A spraying drone's arm folds sideways by up to 168°, and this is the outer half of the fold, joined for good to an arm tube of 40 mm with a 1.5 mm wall that carries a rotor; 3,000 are needed a year. From the joint's face on the arm's axis, the M5 pivot stands upright 34.5 mm to one side, where the inner half has five leaves 4.4 mm thick at 9 mm pitch, and on the other side the inner half sends a half-round tongue 46 mm into this part. A hand-turned sleeve with an M50 x 2 thread and a 5° conical mouth must clamp tongue and outer half together from 28 to 76 mm, then run back 21 mm without coming off; straight, the joint bears 87 N·m upward, three leads of up to 4 mm pass through it, and spray and dust reach it.

With 3,000 a year and leaves, a socket and a half-open barrel in one piece, I mould it in glass-filled nylon. Cone and thread must run true with the tongue's, so they are cut on the lathe afterwards.

Four leaves, 4.4 mm thick, stand between the other half's five at 4.5 mm steps, and the pivot's nut takes up the 0.1 mm gaps. On the tongue's side the barrel is cut away for 46.2 mm; beyond that it is a full ring.

The M50 x 2 thread runs on to 76 mm. With the sleeve run back, 17 mm of thread still holds it. Behind the thread the outside drops to 47.4 mm, so the sleeve slides over it.

The tube sits 58 mm deep, bonded, with an M4 cross bolt at 100.5 mm. The bolt's head also stops the sleeve. A bore of about 42 mm, which narrows to 37 mm at the tube's seat, passes the leads.

The model, in build123d:

```python
"""Hinge tip."""

import functools
import math
from build123d import *

TUBE_D = 40
TUBE_WALL = 1.5
TUBE_R = TUBE_D / 2
CLEAR = {3: 3.4, 4: 4.5, 5: 5.5, 6: 6.6, 8: 8.4}  # clearance holes by thread
PIVOT_Y = 34.5
PIVOT_HOLE = 5.1
KNUCKLE_R = 8
KNUCKLE_END = 25
LEAF_T, LEAF_PITCH, LEAVES = 4.4, 4.5, 9  # the pivot's nut takes up the leaves' play
HINGE_R = 26
HINGE_BORE = 20.8
HINGE_DRAFT = 0.6
HINGE_PLAY = 0.1
WEDGE_FROM, WEDGE_ANGLE = 26, 5
TONGUE_L, TIP_SEAT, TIP_BOLT, TIP_L, TIP_R = 46, 52, 100.5, 110, 23.7
LOCK_D = 50
LOCK_TO = 76
BOND_GAP, BOLT_SEAT, BOLT_SPOT = 0.05, 22.2, 9


def tan(degrees):
    return math.tan(math.radians(degrees))


def polar(radius, degrees, side=0):
    """A point at that radius and angle, moved to the left of the ray by side."""
    c, s = math.cos(math.radians(degrees)), math.sin(math.radians(degrees))
    return radius * c - side * s, radius * s + side * c


def figure(corners, plane=Plane.XY, radius=0):
    """A polygon on a plane; radius rounds its corners, one number for all or one for each."""
    radii = radius if isinstance(radius, list) else [radius] * len(corners)
    with BuildSketch() as sketch:
        Polygon(*corners, align=None)
        for corner, r in zip(corners, radii):
            if r:
                fillet(sketch.vertices().sort_by_distance((*corner, 0))[0], r)
    face = sketch.face()
    return plane * (face if face.normal_at().Z > 0 else -face)


def drafted(size, length):
    """A hinge's size after it has tapered over that length; a negative length widens it."""
    return size - length * tan(HINGE_DRAFT)


def wedge(x):
    """The radius of the cone that tongue and outer half make together."""
    return drafted(HINGE_R, WEDGE_FROM) - (x - WEDGE_FROM) * tan(WEDGE_ANGLE)


LOCK_FROM = WEDGE_FROM + (wedge(WEDGE_FROM) - LOCK_D / 2) / tan(WEDGE_ANGLE)  # the cone runs down to the thread's crest
LEAF_LEVELS = [(k - LEAVES // 2) * LEAF_PITCH for k in range(LEAVES)]


def knuckle(corners, levels):
    """Leaves round the pivot, thickest on the mould's parting at x = 0."""
    with BuildSketch() as outline:
        with Locations((0, PIVOT_Y)):
            Circle(KNUCKLE_R)
        add(figure(corners))
    half, reach = LEAF_T / 2, 32
    with BuildPart() as leaves:
        extrude(outline.sketch, HINGE_R, both=True)
        wedges = [figure([(-reach, z - drafted(half, reach)), (0, z - half), (reach, z - drafted(half, reach)), (reach, z + drafted(half, reach)), (0, z + half), (-reach, z + drafted(half, reach))], Plane.XZ) for z in levels]
        extrude(wedges, 2 * PIVOT_Y, both=True, mode=Mode.INTERSECT)
    return leaves.part


def on_knuckle(degrees):
    x, y = polar(KNUCKLE_R, degrees)
    return x, PIVOT_Y + y


TIP_BORE = [(0, drafted(HINGE_BORE, -TONGUE_L)), (TONGUE_L, HINGE_BORE), (TIP_SEAT - 2.5, TUBE_R - TUBE_WALL), (TIP_SEAT, TUBE_R - TUBE_WALL), (TIP_SEAT, TUBE_R + BOND_GAP), (TIP_L, drafted(TUBE_R + BOND_GAP, TIP_SEAT - TIP_L))]


def about_x(points):
    """A section that is closed along the x axis."""
    return figure([(points[0][0], 0), *points, (points[-1][0], 0)])


def bolt_flats(bolt, end):
    """Flats for a cross bolt's head and nut; they run out at the socket's mouth."""
    start = bolt - math.copysign(BOLT_SPOT / 2, end)
    return [figure([(start, side * drafted(BOLT_SEAT, -BOLT_SPOT / 2)), (end, side * drafted(BOLT_SEAT, abs(end - bolt))), (end, side * 30), (start, side * 30)], Plane.XZ) for side in (1, -1)]


def lock_seat(end, stock):
    """The cone and the thread's crest, up to that end; with stock for the lathe they are moulded as one taper."""
    return [(WEDGE_FROM, wedge(WEDGE_FROM)), *([] if stock else [(LOCK_FROM, LOCK_D / 2)]), (end, LOCK_D / 2 + stock)]


@functools.cache
def hinge_tip_blank(stock=0):
    with BuildPart() as tip:
        revolve(about_x([(HINGE_PLAY, HINGE_R), *lock_seat(LOCK_TO, stock), (LOCK_TO + 1, TIP_R), (TIP_L, drafted(TIP_R, TIP_L - LOCK_TO))]), Axis.X)
        end = TONGUE_L + 2 * HINGE_PLAY
        extrude(figure([(-1, drafted(HINGE_PLAY, -1)), (end, drafted(HINGE_PLAY, end)), (end, -50), (-1, -50)]), 50, both=True, mode=Mode.SUBTRACT)  # room for the tongue
        add(knuckle([(HINGE_PLAY, 10), (KNUCKLE_END, 10), (KNUCKLE_END, HINGE_R), on_knuckle(55), (HINGE_PLAY, PIVOT_Y)], LEAF_LEVELS[1::2]))
        extrude(bolt_flats(TIP_BOLT, TIP_L), HINGE_R, both=True, mode=Mode.SUBTRACT)
        revolve(about_x(TIP_BORE), Axis.X, mode=Mode.SUBTRACT)
    return tip.part


blank = hinge_tip_blank()
bolt = TIP_BOLT

with BuildPart() as half:
    add(blank)
    with Locations((0, PIVOT_Y)):
        Hole(PIVOT_HOLE / 2)
    with Locations((bolt, 0)):
        Hole(CLEAR[4] / 2)

result = half.part
```
